Background: a vehicle finds its way round a pallet with a wheel on a long arm. This is the arm's first, level section.

Distances run along the arm from its inner end.

- It lies on a flat steel plate with three M8 threads at 22, 62 and 102 mm. A sleeve 16 mm in diameter and 30 mm long stands upright round each bolt.
- At 330 mm, on the centreline, the next section begins: closed, 50 mm wide and 30 mm high, rising at 45°.
- The wheel's axis is at 642 mm, its centre 60 mm below this section's centreline. It may be knocked with 500 N, level, at 55° to the arm.
- At full steering lock a rubber buffer presses on the vertical side at 200 mm with about 1 kN.
- 300 pieces a year, used indoors.

The knock governs. At the last bolt it bends the arm sideways with 500 × sin 55° × 0.54 m = 221 N m. Rectangular tube of 50 × 30 × 2.5 mm in S235, laid flat, puts its larger dimension against that moment. The stress is about 50 MPa, and the closed section also resists the twist from the low-set wheel.

Standard tube only has to be sawn and drilled. The inner end is square. The outer end is mitred at 22.5°, half of the 45° bend, so the next tube meets it with an equal section all round for the weld.

Three holes of 16.2 mm go through top and bottom for the sleeves, which carry the bolts' clamping force past the thin walls. The holes lie on the middle of the 50 mm width, near the neutral line for the sideways load, so they take little strength away.

CAD program (CadQuery, mm):

```python
"""Feeler root. z runs along the arm from its inner end; +x is up when it is fitted."""

import math

import cadquery as cq

ARM_W = 50
ARM_H = 30
ARM_WALL = 2.5
ARM_LOW = 330
ARM_BOLTS = (22, 62, 102)


def box_tube(w, h, wall, length, end=0):
    """Hollow section along z; end is the angle of its mitre: a positive end lengthens its +x side."""
    outer = cq.Workplane("XY").rect(w, h).extrude(length + w).edges("|Z").fillet(2 * wall)
    inner = (
        cq.Workplane("XY")
        .rect(w - 2 * wall, h - 2 * wall)
        .extrude(length + w)
        .edges("|Z")
        .fillet(wall)
    )
    rise = w * math.tan(math.radians(end))
    mitre = (
        cq.Workplane("XZ")
        .polyline([(-w, length - rise), (w, length + rise), (w, length + 2 * w), (-w, length + 2 * w)])
        .close()
        .extrude(h, both=True)
    )
    return outer.cut(inner).cut(mitre)


bolts = (
    cq.Workplane("YZ")
    .pushPoints([(0, s) for s in ARM_BOLTS])
    .circle(16.2 / 2)
    .extrude(20, both=True)
)

result = box_tube(ARM_H, ARM_W, ARM_WALL, ARM_LOW, end=-22.5).cut(bolts)
```
